- Leads a robot's cables up through its oil-filled waist gearbox and keeps the oil away from them.
- Heights count from the top face of the fixed waist gear, in which the tube stands still.
- Gear: 40 mm bore, 59 mm deep.
- Turntable: turns up to 170° each way round the tube. Its lip seal, 42 × 55 × 7, lies at 57 to 64 mm, over a 46 mm passage, and is lowered over the tube's end.
- The deck's top is at 67 mm; the tube must not stand above it.
- Below, the cables come through a bush with a 35 mm bore, which the tube must not narrow.
- 1,200 a year.

Everything turns round this tube, so it needs a tight foot and a round, smooth head. C45 tube is turned, then ground on both.

The foot is 40.03 mm in diameter and 20 mm long. Pressed into the gear's bore, it holds itself and seals without a screw. A step to 42 mm stops it at the gear's face, which sets the height.

The bore is 35 mm throughout, as in the bush below, so the cables' way is no narrower here than there. That leaves 3.5 mm of wall under the seal and 2.5 mm in the foot.

The head ends 66 mm above the gear, 1 mm under the deck. Its last 4.1 mm taper at 20°, by 1.5 mm, so that the lip opens as the turntable comes down. The full 42 mm reaches up to 61.9 mm, above the lip's track.

The part in CadQuery (millimetres):

```python
"""Cable tube. z counts up from the foot's lower end; the gear's top face, from which the brief counts, is at z = 20."""

import math
import cadquery as cq

PRESS = 0.03
SEAL_RAMP = 20

OUTPUT_BORE = 40

foot = (OUTPUT_BORE + PRESS) / 2
outside, inside = 42 / 2, 35 / 2
shoulder, top = 20, 86
edge, shoulder_edge = 0.8, 0.3
ramp = 1.5
ramp_length = round(ramp / math.tan(math.radians(SEAL_RAMP)), 1)

# A section of (radius, z) points turned about z.
section = [
    (inside + edge, 0),
    (foot - edge, 0),
    (foot, edge),
    (foot, shoulder),
    (outside - shoulder_edge, shoulder),
    (outside, shoulder + shoulder_edge),
    (outside, top - ramp_length),
    (outside - ramp, top),
    (inside + edge, top),
    (inside, top - edge),
    (inside, edge),
]

result = cq.Workplane("XZ").polyline(section).close().revolve(360, (0, 0, 0), (0, 1, 0))
```
